A navigation scanner rides on a slim post at the front of a stacker's mast. This part is the post's backbone.

Heights are from the floor. Other sizes are from the truck's centre plane and the bulkhead's front face.

- Foot: the 8 mm bulkhead is free up to 1,200, within ±160.
- Top: a 5 mm head plate is welded on at 2,164. It is tied to the mast's crossbar at 2,192.
- A sheet cover slips on from the front. Its inner faces are at ±63, and its front lies 88 ahead. It has 4.5 mm holes in both sides, 23 ahead of the bulkhead's face, at 1,350, 1,700 and 2,050.
- Three leads of 4 to 5 mm run up between cover and backbone.
- Load: someone leans on the post halfway up with 300 N.
- 200 a year.

The post is held at both ends, about a metre apart, so 300 N in the middle makes 76 N m. A flat strip of 126 × 4 mm would see 226 MPa, practically the yield of mild steel. With flanges 34 mm deep the same sheet sees 31.

So the spine is a U, laser-cut and bent from 4 mm S235. It is 126 wide, to fill the cover, and open to the front, which leaves the leads their space.

The flanges do a second job. The cover's holes lie 23 mm ahead of the bulkhead, so each flange carries three M4 threads there, 11 mm from its edge. Four millimetres of steel gives M4 more than five turns, and no nuts are needed inside the post.

The foot begins at 1,095 and overlaps the bulkhead by 105 mm. Four M6 screws in two rows, 56 mm apart in height, keep it upright while the head is being tied to the mast.

The model, in build123d:

```python
"""Post spine. x is from the truck's centre plane and z from the floor; y runs to the rear, and the bulkhead's front face is at y = 337."""

from functools import cache
from build123d import *

DEPTH = 345
POST_HALF = 65
POST_T = 2
POST_Z = (1095, 2164)
SPINE_T, SPINE_FLANGE = 4, 34
POST_SCREW_Y, POST_SCREW_Z = 314, (1350, 1700, 2050)
SPINE_SCREWS = [(35, 1124), (35, 1180)]
BULKHEAD_T = 8
WALL_Y = DEPTH - BULKHEAD_T
CLEAR = {3: 3.4, 4: 4.5, 5: 5.5, 6: 6.6, 8: 9, 10: 11, 12: 13.5, 16: 17.5}
X, Y, Z = Vector(1, 0, 0), Vector(0, 1, 0), Vector(0, 0, 1)
CUT = Mode.SUBTRACT


def both(points):
    """The points and their mirror images; half an outline becomes a whole one."""
    return [*points, *((-u, v) for u, v in reversed(points))]


def level(z):
    return Plane.XY.offset(z)


def outline(points, mode=Mode.ADD):
    """A polygon in the open sketch; a third number rounds that corner."""
    turning = sum(a[0] * b[1] - a[1] * b[0] for a, b in zip(points, [*points[1:], points[0]]))
    with BuildSketch(mode=Mode.PRIVATE) as shape:
        Polygon(*(p[:2] for p in points[:: 1 if turning > 0 else -1]), align=None)
        for u, v, *radius in points:
            if any(radius):
                fillet(shape.vertices().sort_by_distance((u, v, 0))[0], radius[0])
    add(shape.sketch, mode=mode)


def beside(before, point, after, by):
    """The corner of a path, moved to its left; and which way the path turns there."""
    first, second = (Vector(point) - Vector(before or point)), (Vector(after or point) - Vector(point))
    first, second = (first if before else second).normalized(), (second if after else first).normalized()
    shift = Z.cross(first + second) * (by / (1 + first.dot(second)))
    return point[0] + shift.X, point[1] + shift.Y, first.cross(second).Z


def bent(path, t, r):
    """Section of a bent sheet that lies to the left of the path, with inside radius r."""
    sides = [], []
    for before, point, after in zip([None, *path], path, [*path[1:], None]):
        u, v, turn = beside(before, point, after, t)
        sides[0].append((*point, (r + t * (turn > 0)) * (abs(turn) > 1e-6)))
        sides[1].insert(0, (u, v, (r + t * (turn < 0)) * (abs(turn) > 1e-6)))
    outline(sides[0] + sides[1])


def rod(d, start, way, length, mode=Mode.ADD):
    with Locations(Plane(start, z_dir=way).location):
        Cylinder(d / 2, length, align=(Align.CENTER, Align.CENTER, Align.MIN), mode=mode)


def bore(d, start, way, length):
    rod(d, start, way, length, CUT)


@cache
def make_post_spine():
    half = POST_HALF - POST_T
    with BuildPart() as spine:
        with BuildSketch(level(POST_Z[0])):
            bent([(half, WALL_Y - SPINE_FLANGE), (half, WALL_Y), (-half, WALL_Y), (-half, WALL_Y - SPINE_FLANGE)], SPINE_T, SPINE_T)
        extrude(amount=POST_Z[1] - POST_Z[0])
        for z in POST_SCREW_Z:
            bore(4, (-half, POST_SCREW_Y, z), X, 2 * half)
        for x, z in both(SPINE_SCREWS):
            bore(CLEAR[6], (x, WALL_Y, z), -Y, SPINE_T)
    return spine.part


result = make_post_spine()
```
